A service opening in a truck's side wall needs a cover that comes off with one common key.

- Datum: x from the truck's front, z from the floor.
- The wall is flat 6 mm steel. Its opening runs from x 123 to 322 and z 425 to 580.
- M6 threads in the wall at x 97 and 337, z 412 and 574.
- The cover lies against the wall's outside, between the front panel (ends at x 3), the hood (begins at x 410) and the roof sheet (lower edge at z 620.9). Below, the wall is free down to z 367.
- Its outside should lie flush with the roof's edge, 2 mm out from the wall.
- It carries nothing but knocks and leaning people.
- Rental use, removed often; 200 a year.

The wall backs the cover all round the opening, so a flat sheet is stiff enough and no bends are needed. It is 2 mm DC01, which also brings it flush with the roof's edge. It is laser-cut and powder coated.

The outline fills the bay, so that wall and gaps look closed: x 4 to 408, 2 mm short of the hood, and up to z 620.5, just under the roof. Below, it ends at 392, which overlaps the opening by 33 mm and leaves 20 under the lower screws. At the front it keeps 1 mm from the front panel: with its edge at x 3 it would butt there, and only the 0.3 mm of play in the holes would be left for powder and cutting scatter.

Four 6.6 mm holes match the threads. That is the normal clearance for M6, and it lets the sheet settle between its neighbours. The corners have a 2 mm radius. At about 1.5 kg one hand can hold the panel while the other takes out the screws.

CAD program (FreeCAD, mm):

```python
"""Far panel."""

import FreeCAD as App
import Part
from FreeCAD import Vector

CLEAR = {3: 3.4, 4: 4.5, 5: 5.5, 6: 6.6, 8: 9, 10: 11, 12: 13.5}  # ISO 273 medium


def grid(us, vs):
    return [(u, v) for u in us for v in vs]


PANEL_T = 3
PANEL_GAP = 1  # behind the front panel, for powder and cutting scatter
SKIN_T = 2
DECK_END = 408
SIDE_PANEL_Z = (392, 620.5)
SIDE_SCREWS = grid((97, 337), (412, 574))

x0 = PANEL_T + PANEL_GAP
z0, z1 = SIDE_PANEL_Z

panel = Part.makeBox(DECK_END - x0, SKIN_T, z1 - z0, Vector(x0, 0, z0))
corners = [e for e in panel.Edges if e.BoundBox.YLength > SKIN_T / 2]
panel = panel.makeFillet(2, corners)

holes = [
    Part.makeCylinder(CLEAR[6] / 2, SKIN_T, Vector(x, 0, z), Vector(0, 1, 0))
    for x, z in SIDE_SCREWS
]
panel = panel.cut(holes)

result = panel
Part.show(result)
```
